On top of a lifting arm sits a part that stops the arm when it overruns downward. The arm is a steel tube 110 mm square with a 5 mm wall. Positions count from its centre.
- Two damper rods, 8 mm thick, strike from below at (−42, −76) and (42, 76) with 2 kN each.
- Two stop pads, 100 x 18 mm, hang underneath at y = ±91, on M4 screws at x = ±38.
- A chain bracket stands on top: M5 at x = ±20, y = 91.
- A cable and a hose, 6 mm each, enter the tube at (±19, 10) through a soft seal.
- Fitters sling the arm under this part: 1.1 kN.
- Room: y = ±110 mm.
- Permanent joint to the tube, indoor use, 200 a year.

A flat plate does all of this, so it is laser-cut from 12 mm S235, tapped and welded to the tube's end. It measures 136 x 200 mm: long enough to cover the pads out to their edges, and wide enough to keep 26 mm beyond each damper rod's centre.

The dampers set the thickness. Each strikes 21 mm outside the tube's face. Counting only 52 mm of width, the stress is 2,000 × 21 / (52 × 12² / 6) = 34 MPa. The overhang also gives the sling a hold.

A 60 mm square opening with 5 mm corners takes the seal for cable and hose. It stays well inside the tube's walls, so the weld has full backing.

The pads' M4 threads are blind, 6.5 mm deep from below; the bracket's M5 threads go through. Tumbling breaks the edges before welding, and the cap is painted with the arm.

The part in CadQuery (millimetres):

```python
"""Cap."""

import math
import cadquery as cq

PITCH = {4: 0.7, 5: 0.8, 6: 1, 8: 1.25, 16: 2}
DRILL_POINT = 118
CAP_X, CAP_Y, CAP_T, CAP_R = 136, 200, 12, 6
CAP_HOLE, CAP_HOLE_R = 60, 5
PAD_W = 18
PAD_SCREWS = 76
PAD_THREAD = 6.5
PAD_Y = (CAP_Y - PAD_W) / 2
BRACKET_SCREWS = 40


def corners(width, height, x=0, y=0):
    """The four points of a rectangular hole pattern."""
    return [(x + i * width / 2, y + j * height / 2) for i, j in ((-1, -1), (1, -1), (1, 1), (-1, 1))]


def point_length(d):
    return d / 2 / math.tan(math.radians(DRILL_POINT / 2))


def blind_hole(d, depth, core, drilled):
    """The room of a reamed or tapped blind hole, over its deeper drilled one."""
    return (
        cq.Workplane("XZ")
        .polyline([(0, 0), (0, -drilled - point_length(core)), (core / 2, -drilled), (core / 2, -depth), (d / 2, -depth), (d / 2, 0)])
        .close()
        .revolve(360, (0, 0, 0), (0, 1, 0))
    )


def tapped(size, depth):
    return blind_hole(size, depth, size - PITCH[size], depth + 3 * PITCH[size])


PAD_HOLES = corners(PAD_SCREWS, 2 * PAD_Y)
BRACKET_HOLES = [(s * BRACKET_SCREWS / 2, PAD_Y) for s in (-1, 1)]

window = cq.Workplane("XY").rect(CAP_HOLE, CAP_HOLE).extrude(CAP_T).edges("|Z").fillet(CAP_HOLE_R)
bracket_holes = cq.Workplane("XY").pushPoints(BRACKET_HOLES).circle(5 / 2).extrude(CAP_T)

cap = (
    cq.Workplane("XY")
    .rect(CAP_X, CAP_Y)
    .extrude(CAP_T)
    .edges("|Z")
    .fillet(CAP_R)
    .cut(window)
    .cut(bracket_holes)
)

pad_hole = tapped(4, PAD_THREAD).rotate((0, 0, 0), (1, 0, 0), 180)
for x, y in PAD_HOLES:
    cap = cap.cut(pad_hole.translate((x, y, 0)))

result = cap
```
